- Carries torque between two gears in a twin-screw extruder's gearbox, side by side with a plain shaft that twists too.
- Along the shaft from its front end: roller bearing, bore 20, at 0–18; gear hub, bore 25, at 18–78; needle bearing for a 30 mm journal at 80–100; another at 216–236; gear hub, bore 25, at 238–298; roller bearing, bore 20, at 298–316.
- The needle bearings have no inner rings.
- Both gears take 8 × 7 keys, in line, because they time the two screws.
- 175 Nm steady at 257 rpm; 428 Nm for a moment if a screw jams.
- To keep the screws in step it should twist about 1.0° between the gears' middles at 175 Nm.
- Splash of ISO VG 220 oil. 24 a year.

Twist sets the shape. Left at 30 mm between the gears, the shaft would wind up only 0.45° at 175 Nm. I turn a waist of 20 mm, full depth over about 90 mm, which brings it to 1.08°. Shear in the waist is 16 × 175,000 / (π × 20³) = 111 MPa, and 272 MPa in a jam. The waist runs out in cones with 10 mm radii, clear of both needle journals.

The needles run directly on the steel, so it is 20MnCr5, case-hardened, with ground seats. Each ground shoulder has a relief for the wheel's edge. Diameters step down from 30 to 25 to 20 toward both ends, so gears and bearing rings press on from either side. The two keyways are 50 long with rounded floor edges, and are cut on the same side. Those edges have a radius of 0.2 mm, within the 0.25 mm that DIN 6885 allows: a stock 8 × 7 key has its edges broken by only 0.25 to 0.40 mm, and a radius of 0.5 mm could hold it up to 0.25 mm off the floor.

The part in FreeCAD (millimetres):

```python
"""Countershaft, along Z; its front end lies at z = 27."""

import math

import FreeCAD as App
import Part
from FreeCAD import Vector

FRONT_WALL = 45
BLOCK_X = 105
REAR_GEAR_X = 265
CASE_X = 325
COUNTER_HUB = 60
COUNTER_SEAT = 25
COUNTER_COLLAR, TORSION_D, TORSION_X = 30, 20, (BLOCK_X + 24, REAR_GEAR_X - 24)  # the waist lets this shaft twist about 1 degree at 175 Nm
ROLLER = (20, 47, 18)
GRIP = 0.02
RING_GRIP = 0.01
QUENCH_R = 0.6
RELIEF = (2.5, 0.3, 15)
KEY_R = 0.2  # a keyway's floor edges; a stock key 8 wide has its own broken by 0.25 at least
KEYS = {10: (3, 3, 1.8), 14: (5, 5, 3), 25: (8, 7, 4), 32: (10, 8, 5), 38: (10, 8, 5), 40: (12, 8, 5)}  # DIN 6885: width, height, depth in the shaft
COUNTER_KEY = 50


def round_corners(part, radius, *corners):
    """Fillets the circular edges about Z; each corner is (diameter, z)."""
    circles = [edge for edge in part.Edges if isinstance(edge.Curve, Part.Circle)]
    return part.makeFillet(radius, [edge for edge in circles if any(
        math.hypot(2 * edge.Curve.Radius - diameter, edge.Curve.Center.z - z) < 0.05 for diameter, z in corners)])


def relief_line(diameter, shoulder, way):
    """From the top of its ramp, along its floor and up the shoulder."""
    width, depth, ramp = RELIEF
    run_out, floor, over = depth / math.tan(math.radians(ramp)), diameter - 2 * depth, diameter + 4 * depth
    return (over, shoulder + way * (width + 2 * run_out)), (floor, shoulder + way * (width - run_out)), (floor, shoulder), (over, shoulder)


def reliefs(part, *shoulders):
    """Room for the grinding wheel's edge; each shoulder is the seat's diameter, its z, and the way to the seat."""
    lines = [relief_line(*each) for each in shoulders]
    for corners in lines:
        part = part.cut(turned(*corners))
    return round_corners(part.removeSplitter(), QUENCH_R, *[corners[2] for corners in lines])


def turned(*profile):
    """A closed profile of (diameter, z) about Z."""
    points = [Vector(diameter / 2, 0, z) for diameter, z in profile]
    face = Part.Face(Part.makePolygon(points + points[:1]))
    return face.revolve(Vector(0, 0, 0), Vector(0, 0, 1), 360)


def gear_shaft(start, *steps, lead=0.6):
    """A stepped shaft along Z with a lead-in on each step that stands over its neighbour."""
    sizes, corners = [0, *[diameter for diameter, _ in steps], 0], [(0, start)]
    for before, (diameter, end), after in zip(sizes, steps, sizes[2:]):
        begin = corners[-1][1]
        corners += [(diameter - 2 * lead, begin), (diameter, begin + lead)] if diameter > before + 2 * lead else [(diameter, begin)]
        corners += [(diameter, end - lead), (diameter - 2 * lead, end)] if diameter > after + 2 * lead else [(diameter, end)]
    return turned(*corners, (0, steps[-1][1]))


def key_seat(diameter, middle, length):
    """The cutter for a closed keyway on the +X side of a shaft along Z."""
    cutter = fitted_key(diameter, middle, length)
    bottom = cutter.BoundBox.XMin
    return cutter.makeFillet(KEY_R, [edge for edge in cutter.Edges if edge.CenterOfMass.x < bottom + 0.01])


def fitted_key(diameter, middle, length):
    width, height, depth = KEYS[diameter]
    x, r = diameter / 2 - depth, width / 2
    low, high = middle - length / 2, middle + length / 2
    a, b = Vector(x, -r, low + r), Vector(x, -r, high - r)
    c, d = Vector(x, r, high - r), Vector(x, r, low + r)
    wire = Part.Wire([
        Part.LineSegment(a, b).toShape(),
        Part.Arc(b, Vector(x, 0, high), c).toShape(),
        Part.LineSegment(c, d).toShape(),
        Part.Arc(d, Vector(x, 0, low), a).toShape(),
    ])
    return Part.Face(wire).extrude(Vector(height, 0, 0))


front, rear = TORSION_X
part = gear_shaft(FRONT_WALL - ROLLER[2], (ROLLER[0] + RING_GRIP, FRONT_WALL + 0.5), (COUNTER_SEAT + GRIP, BLOCK_X), (COUNTER_COLLAR, REAR_GEAR_X),
                  (COUNTER_SEAT + GRIP, CASE_X - 0.5), (ROLLER[0] + RING_GRIP, CASE_X + ROLLER[2]))
part = part.cut(turned((COUNTER_COLLAR + 1, front - 1), (TORSION_D, front + 11), (TORSION_D, rear - 11), (COUNTER_COLLAR + 1, rear + 1)))
part = round_corners(part, 10, (TORSION_D, front + 11), (TORSION_D, rear - 11))
part = reliefs(part, (ROLLER[0], FRONT_WALL + 0.5, -1), (COUNTER_SEAT, BLOCK_X, -1), (COUNTER_SEAT, REAR_GEAR_X, 1), (ROLLER[0], CASE_X - 0.5, 1))
for start in (FRONT_WALL, REAR_GEAR_X):
    part = part.cut(key_seat(COUNTER_SEAT, start + COUNTER_HUB / 2, COUNTER_KEY))

result = part.removeSplitter()
Part.show(result)
```
